- Holds one thruster of an underwater vehicle to a frame plate. The thruster must come out on site without the bracket being removed.
- Datum: the thruster's axis. Its body is 62 mm in diameter, with a 64 mm shoulder at the propeller end. A groove 6.6 wide and 1.8 deep runs round it, centred 10 mm behind the shoulder.
- The frame plate's face lies 95 mm from the axis and parallel to it. It has a 20.4 mm square hole opposite the axis and 6.6 mm holes 25 mm to either side.
- A 12 mm thick gusset stands in the corner between plate and bracket, on the centreline, with an M6 screw 45 mm from the plate.
- Thrust: up to 90 N either way along the axis, in short bursts. The propeller's stream, 112 mm across, flows past.
- Sea water; 120 a year.

To let the thruster out, the bracket is a slit ring with a bolt across two ears. It is routed from 20 mm polypropylene and drilled in a jig.

Friction on plastic fades as it creeps, so thrust must not rely on the clamp. The bolt runs 32.5 mm from the axis and dips into the body's groove, while the shoulder stops on the ring's face. Under the ears the bore is opened 30 mm wide, so the bolt hole comes out on a wall and leaves no feather edge.

The foot has a 4 mm peg for position and two holes with barrel-nut seats, since polypropylene holds threads badly. Two 23 × 24 mm windows pass the stream. The 14 mm web between them carries the 12 mm gusset.

At the gusset screw the moment is 90 N × 50 mm = 4.5 N m. The 23 mm of material left there, 20 deep, sees only 2.9 MPa; thickness is there for stiffness.

The model, in FreeCAD:

```python
"""Thruster bracket."""

import math

import FreeCAD as App
import Part
from FreeCAD import Vector

BLOCK_T = 20
CORNER_R = 4
DOG_BONE_R = 3.2
LEAD_IN = 1
PEG_L = 20
PEG_H = 4
BARREL_D, BARREL_L, BARREL_AT, EDGE_HOLE = 10, 12, 15, 25  # each screw in a plate's edge draws on a barrel nut, so far from that edge
SLIT = 7  # of the slit rings, as wide as the router needs; the ears are (width over both, height of their bolt over the bore)
BRACKET_REACH, BRACKET_RING, BRACKET_SCREW, BRACKET_EAR = 95, 38, 25, (60, 1.5)  # the bolt lies in a groove of the thruster's body
BRACKET_RELIEF = 30  # the bore is opened so wide under the ears that the bolt's hole comes out on a wall, and leaves no feather edge
GUSSET_SCREWS = (45, 38)
CUP_D = 62
CLEAR = {2: 2.4, 3: 3.4, 4: 4.5, 5: 5.5, 6: 6.6, 8: 9}


def arc(center, start, end):
    """The shorter arc around a center."""
    middle = (start - center + end - center).normalize() * (start - center).Length
    return Part.Arc(start, center + middle, end).toShape()


def rounded_box(x, y, length, width, radius):
    """A block through the plate with round upright edges; (x, y) is its low corner."""
    box = Part.makeBox(length, width, BLOCK_T, Vector(x, y, 0))
    return box.makeFillet(radius, [e for e in box.Edges if e.BoundBox.ZLength > BLOCK_T / 2])


def drill(at, along, d, depth, point=False):
    """A hole from a point on a face; point: it ends in the drill's cone."""
    hole = Part.makeCylinder(d / 2, depth, at, along)
    if point:
        hole = hole.fuse(Part.makeCone(d / 2, 0, 0.3 * d, at + along * depth, along))
    return hole


def barrel_holes(holes, thick):
    """Screw holes in a plate's edge, each with the seat of its barrel nut, which is pushed in from the upper face."""
    tools = []
    for at, along in holes:
        tools.append(drill(at, along, CLEAR[6], EDGE_HOLE, point=True))
        seat = at + along * BARREL_AT + Vector(0, 0, thick / 2)
        tools.append(drill(seat, Vector(0, 0, -1), BARREL_D, (thick + BARREL_L) / 2))
    return tools


BRACKET_FEET = [(Vector(s * BRACKET_SCREW, -BRACKET_REACH, BLOCK_T / 2), Vector(0, 1, 0)) for s in (-1, 1)]
BRACKET_GUSSET = Vector(0, GUSSET_SCREWS[0] - BRACKET_REACH, 0)


def outline():
    """The plate's face, with a tab under its foot and the reliefs at the tab's roots."""
    foot = -BRACKET_REACH
    ear_x = BRACKET_EAR[0] / 2
    ear_y = CUP_D / 2 + BRACKET_EAR[1] + 9

    tab = [
        Vector(PEG_L / 2 - LEAD_IN, foot - PEG_H, 0),
        Vector(PEG_L / 2, foot - PEG_H + LEAD_IN, 0),
        Vector(PEG_L / 2, foot, 0),
    ]
    relief_top = Vector(PEG_L / 2 + DOG_BONE_R, foot + DOG_BONE_R, 0)
    relief_end = Vector(PEG_L / 2 + 2 * DOG_BONE_R, foot, 0)
    corner = Vector(BRACKET_RING, foot, 0)
    ring_start = Vector(BRACKET_RING, 0, 0)

    # the fillet between the ring and the ear
    root_x = ear_x + CORNER_R
    root = Vector(root_x, math.sqrt((BRACKET_RING + CORNER_R) ** 2 - root_x ** 2), 0)
    ring_end = root * (BRACKET_RING / (BRACKET_RING + CORNER_R))
    ear_start = Vector(ear_x, root.y, 0)

    ear_end = Vector(ear_x, ear_y - CORNER_R, 0)
    ear_top = Vector(ear_x - CORNER_R, ear_y, 0)

    half = [
        Part.makeLine(tab[0], tab[1]),
        Part.makeLine(tab[1], tab[2]),
        Part.Arc(tab[2], relief_top, relief_end).toShape(),
        Part.makeLine(relief_end, corner),
        Part.makeLine(corner, ring_start),
        arc(Vector(0, 0, 0), ring_start, ring_end),
        arc(root, ring_end, ear_start),
        Part.makeLine(ear_start, ear_end),
        arc(Vector(ear_x - CORNER_R, ear_y - CORNER_R, 0), ear_end, ear_top),
    ]
    edges = half + [e.mirror(Vector(0, 0, 0), Vector(1, 0, 0)) for e in half]
    edges.append(Part.makeLine(ear_top, Vector(-ear_top.x, ear_top.y, 0)))
    edges.append(Part.makeLine(Vector(-tab[0].x, tab[0].y, 0), tab[0]))
    return Part.Face(Part.Wire(Part.sortEdges(edges)[0]))


bracket = outline().extrude(Vector(0, 0, BLOCK_T))

# the bore and its lead-in, with their seams in the slit
bore_r = (CUP_D + 0.1) / 2
bore = Part.makeCylinder(bore_r, BLOCK_T)
lead_in = Part.makeCone(bore_r, bore_r + LEAD_IN / 2, LEAD_IN / 2, Vector(0, 0, BLOCK_T - LEAD_IN / 2))
cuts = [tool.rotated(Vector(0, 0, 0), Vector(0, 0, 1), 90) for tool in (bore, lead_in)]
cuts.append(Part.makeBox(SLIT, 2 * CUP_D, BLOCK_T, Vector(-SLIT / 2, 0, 0)))

# the hole through the ears
ear_bolt = Vector(BRACKET_EAR[0] / 2, CUP_D / 2 + BRACKET_EAR[1], BLOCK_T / 2)
cuts.append(drill(ear_bolt, Vector(-1, 0, 0), CLEAR[6], BRACKET_EAR[0]))
cuts += barrel_holes(BRACKET_FEET, BLOCK_T)

for x in (18.5, -18.5):
    cuts.append(rounded_box(x - 23 / 2, -53 - 24 / 2, 23, 24, 8))  # for the propeller's stream; the gusset stands on the web between them
cuts.append(drill(BRACKET_GUSSET, Vector(0, 0, 1), CLEAR[6], BLOCK_T))
cuts.append(rounded_box(-BRACKET_RELIEF / 2, 0, BRACKET_RELIEF, CUP_D / 2, DOG_BONE_R))

for tool in cuts:
    bracket = bracket.cut(tool)

result = bracket.removeSplitter()
Part.show(result)
```
